A transport robot's two drive wheels each need at least 2 kg of ballast for grip, made up of five equal pieces bolted to the inner face of the wheel's vertical arm plate. Measured from the wheel axle, the arm has two M8 threads 92 mm ahead, 20 mm above and 20 mm below axle level; a motor of 90 mm diameter lies on the axle line beside the ballast. Stay within 135 mm ahead of the axle, 55 mm above and 60 mm below it, and 50 mm from the arm including bolt heads, because a buffer pad is welded to the arm above and a caster and cables move beyond. It is dry indoors, with shocks from 10 mm sills, and 3,000 pieces are needed a year.

The piece needs weight in a small space. Steel is dense and cheap, and S235 plate can be laser cut complete, holes included.

Five pieces and an 8 mm bolt head must fit in 50 mm, so each is 8 mm thick: 40 + 8 = 48 mm. The outline is 97 × 92 mm, from 28 to 125 mm ahead of the axle. An arc of 47 mm radius clears the motor by 2 mm and lets the plate reach back above and below it.

About 7,760 mm² × 8 mm × 7.85 g/cm³ gives 0.49 kg, so five weigh 2.4 kg. Two 9 mm holes pass the M8 bolts. The outer corners have a 6 mm radius. The plate is flat and symmetrical about axle level, so it fits either side of the robot.

The model, in CadQuery:

```python
"""Traction plate, lying flat: the origin is on the wheel's axle, -x is ahead and +y is up."""

import cadquery as cq

CLEAR = {3: 3.4, 4: 4.5, 5: 5.5, 6: 6.6, 8: 9, 12: 13}  # clearance holes; a tapped hole is drawn at its major diameter
ARM_NOSE = -125
WEIGHT_T = 8
WEIGHT_BOLTS = [(-92, -20), (-92, 20)]
MOTOR_D = 90


weight = (
    cq.Workplane("XY")
    .center((ARM_NOSE - 28) / 2, 0)
    .rect(-ARM_NOSE - 28, 92)
    .extrude(WEIGHT_T)
    .edges("|Z")
    .fillet(6)
    .cut(cq.Workplane("XY").circle(MOTOR_D / 2 + 2).extrude(WEIGHT_T))
    .faces(">Z")
    .workplane(origin=(0, 0, WEIGHT_T))
    .pushPoints(WEIGHT_BOLTS)
    .hole(CLEAR[8])
)

result = weight
```
